A small frameless motor drives an oscillating knife at 18,000 rpm. This piece closes the rear of its housing and carries the rear shaft bearing.

From the housing's rear face, on the shaft's axis:
- Housing: 58 mm outside, bore 38.04 mm. The stator ends 2 mm inside the face.
- Bearing: 22 mm outside, 7 mm wide, standing from 0 to 7 mm behind the face. The shaft ends flush with its rear. The bearing must be free to slide, pushed forward by a wave washer that needs 1.5 mm of room.
- Radial load on the bearing: about 55 N, alternating once a turn.
- Four long M3 screws on a 36 mm square pass through from behind and hold the whole motor to the machine.
- Before that the motor is a closed unit on the bench. Two M3 threads in the housing, opposite each other on a 48 mm circle and midway between the long screws, serve for this.
- Paper dust must stay out.

Quantity: 60 a year.

The rear bearing has to line up with one at the other end of the housing, so spigot and bearing seat must share an axis. I turn both in one holding, from 6061-T6. The spigot is 38.01 mm across, 0.03 mm under the housing's bore, and 1.5 mm long, which leaves 0.5 mm to the stator.

The seat is 22.01 mm, so the outer ring slides. It reaches 8.5 mm behind the housing's face: 7 for the bearing and 1.5 for the wave washer. Its floor is closed, 2.5 mm thick, and keeps the dust out.

Only the middle needs that depth. The flange is 6 mm thick, and a 30 mm boss adds 5 mm over the bearing, well inside the screw heads. Six 3.4 mm holes go through the flange. Four let the long screws pass, and two hold the cap to the housing on the bench.

The model, in CadQuery:

```python
"""Motor cap. Z is the shaft's axis and points to the rear; the housing's rear face lies at z = 67."""

import math
import cadquery as cq

SIDES = (1, -1)
CLEAR = {3: 3.4, 4: 4.5, 5: 5.5, 6: 6.6, 8: 9}
EDGE = 0.4
FIT = 0.01
B608 = (8, 22, 7)
TAIL_SEAT_D = B608[1] + FIT  # H7; this cap's seat, in which the rear bearing slides


def square(a, b=None):
    return [(s * a / 2, t * (b or a) / 2) for s in SIDES for t in SIDES]


def ring(pcd, count, start=0):
    return [(pcd / 2 * math.cos(a), pcd / 2 * math.sin(a)) for a in (math.radians(start + 360 * k / count) for k in range(count))]


STATOR = (20, 38)
STATOR_Z = (35, 65)
MOTOR_D = 58
MOTOR_END = 67
MOTOR_TIES = 36
MOTOR_CAP_PCD = 48
TAIL_END, WAVE_H, CAP_FLANGE, CAP_BOSS = MOTOR_END + B608[2], 1.5, 73, (30, 78)
CAP_START = STATOR_Z[1] + 0.5

cap = (
    cq.Workplane("XY", origin=(0, 0, CAP_START))
    .circle((STATOR[1] + 0.01) / 2)
    .extrude(MOTOR_END - CAP_START)
    .faces(">Z")
    .workplane()
    .circle(MOTOR_D / 2)
    .extrude(CAP_FLANGE - MOTOR_END)
    .faces(">Z")
    .workplane()
    .circle(CAP_BOSS[0] / 2)
    .extrude(CAP_BOSS[1] - CAP_FLANGE)
)

seat = (
    cq.Workplane("XY", origin=(0, 0, CAP_START))
    .circle(TAIL_SEAT_D / 2)
    .extrude(TAIL_END + WAVE_H - CAP_START)
)

# outer corners are broken
cap = (
    cap.cut(seat)
    .edges(cq.selectors.RadiusNthSelector(-1))
    .chamfer(EDGE)
    .faces("<Z or >Z")
    .edges()
    .chamfer(EDGE)
)

holes = (
    cq.Workplane("XY", origin=(0, 0, MOTOR_END))
    .pushPoints(square(MOTOR_TIES) + ring(MOTOR_CAP_PCD, 2, 90))
    .circle(CLEAR[3] / 2)
    .extrude(CAP_FLANGE - MOTOR_END)
)

result = cap.cut(holes)
```
